A robot vacuum cleaner looks for stairs with pairs of infrared beams. In each pair the emitter and the receiver look straight down two tubes, 6.2 mm apart on centres. This part closes the lower end of one tube against dust, and it must also make the two beams meet at about floor level. If the floor drops away, the receiver should then see little.

Each tube is 4.6 mm long in the direction of its partner and 6.2 mm wide. That is at its mouth, 5.3 mm above the ledge that the part sits on; draft narrows it to 4.5 by 6.1 mm at the ledge. The two corners away from the partner have a radius of 1.8; the others are square. The ledge is 0.45 mm wide and runs round the inside, 10.7 mm above the floor. The part goes in from above and is glued to it. Emitter and receiver tubes are the same shape, turned half round. There is no load beyond wiping and dust. We need 400,000 a year.

A flat pane would keep the beams parallel, so this has to be a prism. Each beam must move 3.1 mm sideways, half the tube pitch, in about 11 mm of height.

Clear polycarbonate bends light strongly. With the upper face sloped at 22 degrees and the lower face flat, a vertical beam leaves at about 13 degrees, toward the thick edge. The two beams then cross about 12 mm below the windows, just under the floor, and their width covers the difference.

The prism is about 1 mm thick at the outer edge and 2.8 mm toward the partner tube. Turned round, it would spread the beams, so the outline follows the tube: two rounded corners and two square ones, drawn 0.1 mm smaller all round than the tube's mouth. The tube's draft leaves 0.05 mm of play at the ledge. So it can't go in turned round. It can still go in upside down: the beam would bend much the same, but the thin edge would hang 1.8 mm above the ledge, with no glue under it. Whoever fits it must see that the flat face goes down. One moulding serves emitter and receiver, with polished faces and the gate on the thick edge, beside the beam. The gate is cut off flush, as there is no room for a scar between that edge and the tube.

The part in build123d (millimetres):

```python
"""Cliff window. A prism, thick toward the wall between the tubes.

z = 0 is the ledge, 10.7 mm above the floor; the partner tube lies toward -x.
"""

import math
from build123d import *

DRAFT = 0.5
CLIFF_TUBE = (4.6, 6.2)
CLIFF_PRISM = 22


def tan(degrees):
    return math.tan(math.radians(degrees))


def poly(*points):
    with BuildSketch() as outline:
        area = sum(a[0] * b[1] - a[1] * b[0] for a, b in zip(points, points[1:] + points[:1]))
        Polygon(*(points if area > 0 else points[::-1]), align=None)
    return outline.sketch


def prism(outline, z0, z1, lean=DRAFT):
    """The outline, true to size at z0, drawn to z1 and narrowing on the way by its draft."""
    way = Vector(0, 0, 1 if z1 > z0 else -1)
    solids = [Solid.extrude(Pos(0, 0, z0) * face, way * abs(z1 - z0)) for face in outline.faces()]
    if lean:
        solids = [s.draft([f for f in s.faces() if abs(f.normal_at().Z) < 0.5], Plane((0, 0, z0), z_dir=way), lean) for s in solids]
    return solids[0] if len(solids) == 1 else Compound(solids)


def along_y(outline, y0, y1):
    """An outline in (x, z), drawn from y0 to y1."""
    return Plane.XZ * prism(outline, -y0, -y1, 0)


def cliff_tube(grow=0.0):
    length, width = [side + 2 * grow for side in CLIFF_TUBE]
    with BuildSketch() as outline:
        Rectangle(length, width)
        fillet(outline.vertices().group_by(Axis.X)[-1], 1.8 + grow)
    return outline.sketch


half = CLIFF_TUBE[0] / 2
wedge = poly((-half, 0), (half, 0), (half, 1), (-half, 1 + 2 * half * tan(CLIFF_PRISM)))
with BuildPart() as window:
    add(prism(cliff_tube(-0.1), 0, 2 * half) & along_y(wedge, -CLIFF_TUBE[1], CLIFF_TUBE[1]))

result = window.part
```
